- Keeps the body of a shaft-mounted encoder from turning, yet lets it follow the shaft's run-out and growth, a tenth of a millimetre or so in any direction.
- Datum: the tops of two fixed posts, on the shaft axis. Their M2.5 threads are at 20.7 mm radius, at 63.9° and 243.9°.
- The encoder's face is 0.8 mm behind that plane. It has M2.5 threads at 14.0 mm radius, at 127.8° and 307.8°, each with a washer 0.5 mm thick on it.
- The encoder's 8 mm shaft turns through the middle.
- Load: bearing drag and the inertia of a light body (60 g). Any twist shows directly as a position error.
- Room: a 42 mm circle, widened by a rectangle 27 mm wide and 46 mm long, which lies along 90°. Four posts, at 0°, 95°, 180° and 275°, reach in to 18.9 mm radius.
- Needed: 10,000 a year, for continuous running.

One flat piece can do this if its links are long and thin, because such a link is stiff only along its length. I use four. Two parallel links run from a central plate to the posts. Two more, at right angles to them, run to the encoder. Either pair gives way across its length, so together they follow run-out in both directions, and all four bend for axial growth. Turning would have to stretch them.

The strip is 0.3 mm thick, which fills the room left by the washers. The links are 1.2 mm wide, and the longer pair is free over about 20 mm. Such a link is (20/0.3)² ≈ 4,400 times softer across the sheet than along it.

As drawn, the shorter pair would break in continuous running. It is free over only about 10 mm, and run-out bends it in the plane of the sheet, where it is 1.2 mm wide. At 0.1 mm either way that gives 3 × 190,000 × 1.2 × 0.1 / 10² ≈ 680 MPa, reversed at every turn, while hard 301 lasts only up to about 500 MPa, and less at a blanked edge. Before the die is made, all four links must be narrowed to 0.5 mm (`LINK_W`), which brings the stress down to about 285 MPa. They then stretch 2.4 times as easily, which the slight drag of the encoder's bearings allows.

Hard 301 strip stays elastic, and a compound die blanks outline and holes together. The corners are rounded by 0.4 mm against fatigue. The 12 mm bore leaves 2 mm round the shaft.

The part in build123d (millimetres):

```python
"""Encoder arm. Two links to the housing and two, at right angles, to the encoder: stiff against turning, soft in all other ways."""

from build123d import *

ARM_HUB = (22, 18)
ARM_BORE = 12
ARM_T = 0.3
ARM_EAR = 5.2
LINK_W, LINK_X, LINK_ROOT, EAR_Y, FOOT_X, ARM_TURN = 1.2, 12.5, 2.5, 16.5, -6.3, 11  # its four links
EARS, ENCODER_SCREWS = [[tuple(Vector(p).rotate(Axis.Z, ARM_TURN + turn))[:2] for turn in (0, 180)] for p in ((LINK_X, EAR_Y), (FOOT_X, LINK_X))]


def spun(outline):
    """An outline of (radius, z) turned about z."""
    with BuildPart() as part:
        with BuildSketch(Plane.XZ):
            Polygon(*outline, align=None)
        revolve(axis=Axis.Z)
    return part.part


def ring(bore, d, z0, z1):
    return spun([(bore / 2, z0), (d / 2, z0), (d / 2, z1), (bore / 2, z1)])


def holes(places, d, z0, z1):
    return Part([Pos(*p) * ring(0, d, z0, z1).solid() for p in places])


(long, short), inner, outer = [size / 2 for size in ARM_HUB], LINK_X - LINK_W / 2, LINK_X + LINK_W / 2
root = short - LINK_ROOT
half = [(outer, -short), (outer, EAR_Y), (inner, EAR_Y), (inner, -root), (long, -root), (long, short), (short, short),
        (short, outer), (FOOT_X, outer), (FOOT_X, inner), (root, inner), (root, short)]
with BuildPart() as part:
    with BuildSketch() as blank:
        Polygon(*half, *[(-x, -y) for x, y in half], align=None, rotation=ARM_TURN)
        with Locations(*EARS, *ENCODER_SCREWS):
            Circle(ARM_EAR / 2)
        fillet([v for v in blank.vertices() if sum(v in e.vertices() and e.geom_type == GeomType.LINE for e in blank.edges())], 0.4)
        Circle(ARM_BORE / 2, mode=Mode.SUBTRACT)
    extrude(amount=ARM_T)
    add(holes(EARS + ENCODER_SCREWS, 2.7, 0, ARM_T), mode=Mode.SUBTRACT)

result = part.part
```
